Stationary half of a dry scroll vacuum pump; 3,000 a year. Datum: joint face z = 0 on the shaft axis, back toward −z.
- Frame: bore radius 116, O-ring at radius 118 to 122; six M6 screws on radius 129 at 15° and every 60°; 6 mm dowels there at 45° and 165°.
- Orbiting scroll: plate radius 109; wrap 3.85 thick, half circles of radius 19 to 99, pitch 16, tips at z = −34.7; orbit radius 4; mean flank gap 0.15 as cut, before anodising.
- Sliding tip seals 1.85 wide on sponge need 3.6 depth; two lie in line on each wrap, each held by a 2.38 mm lug pressed into a keyhole at mid-length.
- Exhaust valve: 14 mm disc seating at (0, 6, −42), M20 × 1.5 plug seated at z = −68.
- 1/4 NPT ports: exhaust (−122, 10, −49), ballast (80, −9 and 17, −56).
- Fan frame at z = −77 blows on the back.
- Vacuum inside, air outside; 400 W of gas heat, 90 °C at the centre.

This part must hold vacuum, shed heat and be cut for a 0.15 mm flank gap, part of which the anodising fills. I forge it in 6061-T6, which has no casting pores, with 3° draft, then turn, mill and hard anodise it.

The wrap thickness follows from the orbit: 16/2 − 4 − 0.15 = 3.85 mm. A 2 mm seal groove leaves 0.9 mm walls. The channel between wraps is 12.15 mm wide, so a stiff 10 mm cutter reaches the floor 35 mm down.

The floor is 8 mm thick. As a plain disc under one atmosphere it sees 1.25 × 0.101 × (116/8)² = 27 MPa, and wraps and fins stiffen it further. Thirteen radial fins, 25 mm tall and 6 mm thick at the root, face the fan.

Solid ribs replace fins where the side ports run in. The exhaust is one straight drilling into the valve chamber. The dowel holes are 6.02 mm, so the scroll slides off its pins for service.

The part in CadQuery (millimetres):

```python
"""Fixed scroll."""

import math
import cadquery as cq

EXHAUST_S = -49
EXHAUST_UP = 10
PITCH = 16
THROW = 4
FIRST_R = 11
WRAP_START = 1
HALF_TURNS = 12
WRAP_H = 35
FLANK_GAP = 0.15  # as cut: room for the anodising, the tolerances, and the drive, which springs outward at speed
WRAP_T = PITCH / 2 - THROW - FLANK_GAP
GROOVE_W, GROOVE_H, KEYHOLE_D, GROOVES = 2, 3.6, 2.3, ((1.03, 5.2, 7.485), (7.5, 9.95, 11.99))  # start, keyhole and end, in half turns
ROOM_R, CUP_R, RIM_R, RIM_T, BACK_H = 116, 123, 126, 14, 43
FIN_H, FIN_T, FINS, LONG_FINS, RIB_FINS = 68, 6, 18, (3, 5, 11, 13, 15), (0, 1, 8, 9, 17)
EAR_R = 129
EAR_D = 16
SCREW_ANGLES = range(15, 360, 60)
DOWEL_ANGLES = (45, 165)
DOWEL_FREE = 6.02
FORGE_DRAFT = 3
STOCK = 2
NPT_D = 13.7
NPT_L = 10
PORT_UP = 6
PORT_D = 8
SEAT_H = 42
PLUG_M = 20
PLUG_L = 9
EXHAUST_FACE, PASSAGE_D = 122, 11.35
BALLAST_X = 49.5
BALLAST_UP = (-9, 17)
BALLAST_S = -56
BALLAST_FACE = 80
BALLAST_D = 1.8
BALLAST_DEEP = 33
FINE = 1.5
NECK_W = 2.7
NECK_H = 1.55


def polar(r, angle):
    return r * math.cos(math.radians(angle)), r * math.sin(math.radians(angle))


def spiral(t, aside=0):
    """The point t half turns along the fixed wrap, aside outward of its middle."""
    x, y = polar(FIRST_R + int(t) * PITCH / 2 + aside, 180 * t - 90)
    return x, y + (-1) ** int(t) * PITCH / 4


SCROLL_SCREWS, DOWELS = ([polar(EAR_R, a) for a in angles] for angles in (SCREW_ANGLES, DOWEL_ANGLES))
BALLASTS = [(BALLAST_X, y) for y in BALLAST_UP]


def turned(*points):
    """An outline of (radius, z), revolved."""
    return cq.Workplane("XZ").polyline(points).close().revolve(360, (0, 0, 0), (0, 1, 0))


def forged(profile, z0, z1):
    """A profile extruded from z0 down to z1, narrowing by the forging draft on the way."""
    return profile.extrude(z0 - z1, taper=FORGE_DRAFT).mirror("XY").translate((0, 0, z0))


def peg(d, z0, z1):
    """A round boss, d across at z0, narrowing by the forging draft toward z1."""
    return turned((0, z0), (d / 2, z0), (d / 2 - abs(z1 - z0) * math.tan(math.radians(FORGE_DRAFT)), z1), (0, z1))


def oblong(x0, x1, y0, y1, z0, z1, r=0):
    """A forged block, its corners rounded by r."""
    sketch = cq.Sketch().rect(x1 - x0, y1 - y0)
    if r:
        sketch = sketch.vertices().fillet(r)
    return forged(cq.Workplane("XY").placeSketch(sketch), z0, z1).translate(((x0 + x1) / 2, (y0 + y1) / 2, 0))


def tapped(d, deep, core, drilled):
    """A blind tapped hole, down from z = 0."""
    return turned((0, 0), (d / 2, 0), (d / 2, -deep), (core / 2, -deep), (core / 2, -drilled), (0, -drilled - 0.3 * core))


def band(start, end, width):
    """A strip with round ends along the spiral."""
    knots = [start, *range(int(start) + 1, math.ceil(end)), end]
    strip = cq.Workplane("XY").moveTo(*spiral(start, width / 2))
    for side, run in ((width / 2, knots), (-width / 2, knots[::-1])):
        for a, b in zip(run, run[1:]):
            strip = strip.threePointArc(spiral((a + b) / 2, side), spiral(b, side))
        strip = strip.tangentArcPoint(spiral(run[-1], -side), relative=False)
    return strip.close()


def fixed_forging():
    blank = peg(2 * RIM_R, STOCK, -RIM_T)
    x, y = polar(EAR_D / 2, 70)
    ear = forged(
        cq.Workplane("XY")
        .moveTo(EAR_R + x, -y)
        .threePointArc((EAR_R + EAR_D / 2, 0), (EAR_R + x, y))
        .lineTo(ROOM_R, 13)
        .lineTo(ROOM_R, -13)
        .close(),
        STOCK,
        -RIM_T,
    )
    for angle in (*SCREW_ANGLES, *DOWEL_ANGLES):
        blank = blank.union(ear.rotate((0, 0, 0), (0, 0, 1), angle))
    blank = blank.union(peg(2 * CUP_R, -RIM_T, -BACK_H))

    short, long = (oblong(root, 114, -FIN_T / 2, FIN_T / 2, -BACK_H, -FIN_H - STOCK, 2.5) for root in (72, 4))
    for k in range(FINS):
        if k not in RIB_FINS:
            fin = long if k in LONG_FINS else short
            blank = blank.union(fin.rotate((0, 0, 0), (0, 0, 1), 360 * k / FINS))

    blank = blank.union(peg(46, -BACK_H, -FIN_H - STOCK).translate((0, PORT_UP, 0)))
    blank = blank.union(oblong(39, BALLAST_FACE, BALLAST_UP[0] - 12, BALLAST_UP[1] + 12, -BACK_H, -FIN_H - STOCK, 4))  # ballast boss
    blank = blank.union(oblong(-EXHAUST_FACE - 2, 0, EXHAUST_UP - 13, EXHAUST_UP + 13, -11, EXHAUST_S - 12))  # exhaust rib
    return (
        blank.edges()
        .filter(lambda e: abs(e.Center().z + BACK_H) < 0.001)
        .filter(lambda e: not (e.geomType() == "CIRCLE" and e.radius() > ROOM_R))
        .fillet(2)
    )


scroll = (
    fixed_forging()
    .intersect(cq.Workplane("XY").circle(200).extrude(-FIN_H))
    .cut(cq.Workplane("XY").circle(ROOM_R).extrude(-WRAP_H))
    .union(band(WRAP_START, HALF_TURNS, WRAP_T).extrude(-WRAP_H))
)

for start, key, end in GROOVES:
    scroll = scroll.cut(band(start, end, GROOVE_W).extrude(-GROOVE_H))
    scroll = scroll.cut(cq.Workplane("XY").moveTo(*spiral(key)).circle(KEYHOLE_D / 2).extrude(-GROOVE_H))

scroll = (
    scroll.cut(cq.Workplane("XY").pushPoints(SCROLL_SCREWS).circle(6.6 / 2).extrude(-RIM_T))
    .cut(cq.Workplane("XY", origin=(0, 0, 1 - RIM_T)).pushPoints(SCROLL_SCREWS).circle(11 / 2).extrude(-1))
    .cut(cq.Workplane("XY").pushPoints(DOWELS).circle(DOWEL_FREE / 2).extrude(-RIM_T))
)

# discharge port, valve chamber, plug thread, O-ring room
for d, z in ((PORT_D, WRAP_H), (PLUG_M - FINE, SEAT_H), (PLUG_M, FIN_H - PLUG_L - 2), (PLUG_M + 2 * NECK_W, FIN_H - NECK_H)):
    scroll = scroll.cut(cq.Workplane("XY", origin=(0, PORT_UP, -FIN_H)).circle(d / 2).extrude(FIN_H - z))

ballast = tapped(NPT_D, NPT_L + 3, PASSAGE_D, BALLAST_DEEP).rotate((0, 0, 0), (0, 1, 0), 90)
for y in BALLAST_UP:
    scroll = scroll.cut(ballast.translate((BALLAST_FACE, y, BALLAST_S)))
scroll = scroll.cut(
    cq.Workplane("XY", origin=(0, 0, -WRAP_H)).pushPoints(BALLASTS).circle(BALLAST_D / 2).extrude(BALLAST_S + WRAP_H)
)

exhaust = tapped(NPT_D, NPT_L + 4, PASSAGE_D, EXHAUST_FACE).rotate((0, 0, 0), (0, 1, 0), -90)
scroll = scroll.cut(exhaust.translate((-EXHAUST_FACE - 1, EXHAUST_UP, EXHAUST_S)))

result = scroll
```
